At the outer ankle of a powered leg brace, this piece is the pivot between shank and foot, and it also has to turn with the shank so that a potentiometer on the foot reads the angle. Inward from the shank fork's outer face it passes a 3.3 mm cheek, a 6.4 mm slot in which the foot's 8 mm bush, 6 mm long, turns, a second 3.3 mm cheek (both cheeks are reamed to 8 mm), a 2 mm pad and, after 0.2 mm of play, the 2 mm eye of a shoe, which it must keep from sliding off. Outward on the same axis, the sensor's 6 mm shaft ends 2.5 mm from that face and its fixed bush 10.5 mm from it, with a rubber tube 9.5 mm outside and 6 mm long to couple it; the load is about 390 N, and six are needed a year.

The pin must stay fixed in the fork and run freely in everything else, so its diameter changes along its length. The first 3 mm under the head are 8.03 mm and press into the outer cheek. The rest is 7.96 mm.

The head is 14 mm across and 8 mm high, 2.5 mm short of the sensor's bush. Its 9 mm socket squeezes the 9.5 mm rubber tube, which grips the sensor's shaft and forgives a small misalignment.

The parts stack up to 17.2 mm. Just beyond that, a groove 6 mm in diameter takes an E-clip that keeps the shoe's eye on.

On the bush, 390 N over 8 × 6 mm is 8 MPa, and the steel itself is lightly loaded. I turn it from 42CrMo4 and nickel-plate it, for a hard, clean running face.

CAD program (FreeCAD, mm):

```python
"""Ankle pin. Pressed into the fork's outer cheek, so that it turns the potentiometer."""

import FreeCAD as App
import Part
from FreeCAD import Vector

RUN_PLAY = 0.04
OUTER_FORK = {"width": 13, "pin": 8}
CLIP = {6: (5, 11, 0.7), 8: (6, 12, 0.7)}  # DIN 6799: groove, outside, thickness
PIN_END = 1.5
SOCKET_HEAD_D, SOCKET_HEAD_L, SOCKET_FLOOR = 14, 8, 1.5  # the outer ankle pin's head takes the potentiometer's shaft
COUPLING_D = 9
LEATHER = 2
PIVOT_T = 2
PIVOT_PLAY = 0.2


def half_section(*corners):
    """Half the section of a turned piece, from corners (diameter, z) or (diameter, z, chamfer)."""
    points, outline = [Vector(corner[0] / 2, 0, corner[1]) for corner in corners], []
    for k, (corner, point) in enumerate(zip(corners, points)):
        neighbours = (points[k - 1], points[(k + 1) % len(points)])
        outline += [point + (n - point).normalize() * corner[2] for n in neighbours] if len(corner) > 2 else [point]
    return Part.Face(Part.makePolygon(outline + [outline[0]]))


def turned(*corners):
    return Part.Solid(half_section(*corners).revolve(Vector(0, 0, 0), Vector(0, 0, 1), 360))


def pin_shank(d, grip):
    """From the clip's end up to the head, which lies on z = 0."""
    groove, _, thickness = CLIP[d]
    d, near, far = d - RUN_PLAY, -grip - 0.1, -grip - 0.15 - thickness
    return (0, far - PIN_END), (d, far - PIN_END, 0.4), (d, far), (groove, far), (groove, near), (d, near)


PAD_GRIP, ANKLE_SEAT = OUTER_FORK["width"] + LEATHER, 3
ANKLE_GRIP = PAD_GRIP + PIVOT_PLAY + PIVOT_T

d = OUTER_FORK["pin"]

result = turned(*pin_shank(d, ANKLE_GRIP), (d - RUN_PLAY, -ANKLE_SEAT - 0.4), (d + 0.03, -ANKLE_SEAT), (d + 0.03, 0), (SOCKET_HEAD_D, 0),
              (SOCKET_HEAD_D, SOCKET_HEAD_L, 0.4), (COUPLING_D, SOCKET_HEAD_L, 0.4), (COUPLING_D, SOCKET_FLOOR), (0, SOCKET_FLOOR))
Part.show(result)
```
